Please design the outer face of a pool robot's track wheel. It turns with the wheel and also keeps the track on. Take z outward from the chassis' side, with radii from the axle.

The wheel has a web from z 18 to 21 with five slots, 72° apart, 12 mm wide and from radius 23 to 29 mm. Five spokes offer a seat at z 27, with a step at radius 62.2 mm. Behind the web, gears turn outside radius 35 mm. The wheel's screw head ends at z 36.5. The track's guide teeth reach in to radius 63.5 mm and out to z 38.5; its band starts at radius 71 mm. Dragged sideways on the deck, the 8 kg robot pushes a cover outward with about 20 N. It must go on without screws. Sun and chlorine; 120,000 a year.

A disc of radius 69 mm overlaps the guide teeth by 5.5 mm and still clears the band by 2 mm. It is 2.5 mm thick and starts at z 39.5, 1 mm outside the teeth.

ASA keeps its colour in the sun, and injection moulding includes the fastening. Five hooks reach through the web's slots and catch behind it by about 0.6 mm. They are over 21 mm long, so snapping in strains them by only 1.5 × 2.35 × 0.6 / 21.6² = 0.5 %. Their catches are square, so an outward push does not cam them open. Their noses stay inside radius 30 mm, clear of the gears.

A ring behind the disc stands on the spokes at z 27 and fits inside their step with 0.3 mm to spare. It centres the cover and takes inward knocks.

Five large windows lie over the hooks. Blades of the mould pass through them to form the barbs, so the tool needs no slides.

The model, in build123d:

```python
"""Wheel cover."""

import math
from build123d import *

WALL, DRAFT, FINE = 2.5, 1.0, 0.55  # usual wall; draft of walls, and of ribs and bores
WEB_Z = (18, 21)
COVER_R, COVER_Z, SPOKES, HOOK_R = 69, 39.5, 5, 29


def rect(w, h, r=0, u=0, v=0):
    return [(u + a * w / 2, v + b * h / 2, r) for a, b in ((-1, -1), (1, -1), (1, 1), (-1, 1))]


def lean(height, draft=FINE):
    return abs(height) * math.tan(math.radians(draft))


def outline(corners, grow=0.0, z=0.0):
    """A closed wire through corners (u, v) or (u, v, radius), moved outward by grow."""
    points = [Vector(c[0], c[1], z) for c in corners]
    hand = math.copysign(1, sum(a.X * b.Y - a.Y * b.X for a, b in zip(points, points[1:] + points[:1])))
    bends = []
    for k, corner in enumerate(corners):
        come, go = (points[k] - points[k - 1]).normalized(), (points[(k + 1) % len(points)] - points[k]).normalized()
        turn = math.atan2(come.cross(go).Z, come.dot(go))
        at = points[k] + Vector(come.Y + go.Y, -come.X - go.X) * (hand * grow / (1 + come.dot(go)))
        if len(corner) > 2 and corner[2]:
            radius = max(corner[2] + grow * math.copysign(1, turn * hand), 0.3)
            leg = radius * math.tan(abs(turn) / 2)
            bends.append((at - come * leg, at + (go - come).normalized() * radius * (1 / math.cos(turn / 2) - 1), at + go * leg))
        else:
            bends.append((at,))
    edges = []
    for bend, after in zip(bends, bends[1:] + bends[:1]):
        if len(bend) > 1:
            edges.append(Edge.make_three_point_arc(*bend))
        edges.append(Edge.make_line(bend[-1], after[0]))
    return Wire(edges)


def stack(corners, rows, on=Plane.XY):
    """A solid through one outline at several heights: rows of (z, grow)."""
    wires = [on * outline(corners, grow, z) for z, grow in rows]
    sides = [Face(Wire.make_polygon([a @ 0, a @ 1, b @ 1, b @ 0])) if a.geom_type == GeomType.LINE else Face.make_surface_from_curves(a, b)
             for low, high in zip(wires, wires[1:]) for a, b in zip(low.edges(), high.edges())]
    return Solid(Shell([Face(wires[0]), *sides, Face(wires[-1])]))


def taper(corners, z0, z1, draft=DRAFT, grow=0.0, on=Plane.XY):
    """An outline drawn from z0 to z1, narrowing by the draft."""
    if not draft:
        return Solid.extrude(Face(on * outline(corners, grow, z0)), on.z_dir * (z1 - z0))
    return stack(corners, [(z0, grow), (z1, grow - lean(z1 - z0, draft))], on)


def turned(profile):
    """A solid of revolution about z from corners (r, z) or (r, z, radius)."""
    return Solid.revolve(Face(Plane.XZ * outline(profile)), 360, Axis.Z)


def around(solid, count, start=0.0):
    return [solid.rotate(Axis.Z, start + 360 * k / count) for k in range(count)]


def hook(x, root, catch, barb, nose):
    """An arm 10 wide that hangs from z = root, with a barb toward x under a window."""
    side = [(x - 2.6, root), (x - 0.25, root), (x, catch), (x + barb, catch), (x + barb, catch - 0.3 * nose), (x - 0.6, catch - nose), (x - 1.9, catch - nose)]
    return taper(side, -6, 6, 0, on=Plane.XZ) & taper(rect(30, 10, 0, x), root, catch - nose - 1, FINE)


z, top = COVER_Z, COVER_Z + WALL
with BuildPart() as cover:
    add(turned([(0, z + 1.5), (16, z + 1.5), (19, z), (COVER_R, z), (COVER_R - 0.05, top, 1.5), (19.6, top), (16.6, top + 1.5), (0, top + 1.5)]))
    add(turned([(60.1, 27), (61.9, 27), (62.05, z), (59.95, z)]))
    window = taper([(HOOK_R - 0.35, -6.5), (54, -20, 4), (58, 0, 50), (54, 20, 4), (HOOK_R - 0.35, 6.5)], z, top + 1, 0)
    add(around(window, SPOKES, 90), mode=Mode.SUBTRACT)
    add(around(hook(HOOK_R - 0.1, z, WEB_Z[0] - 0.1, 0.7, 3.5), SPOKES, 90))

result = cover.part
```
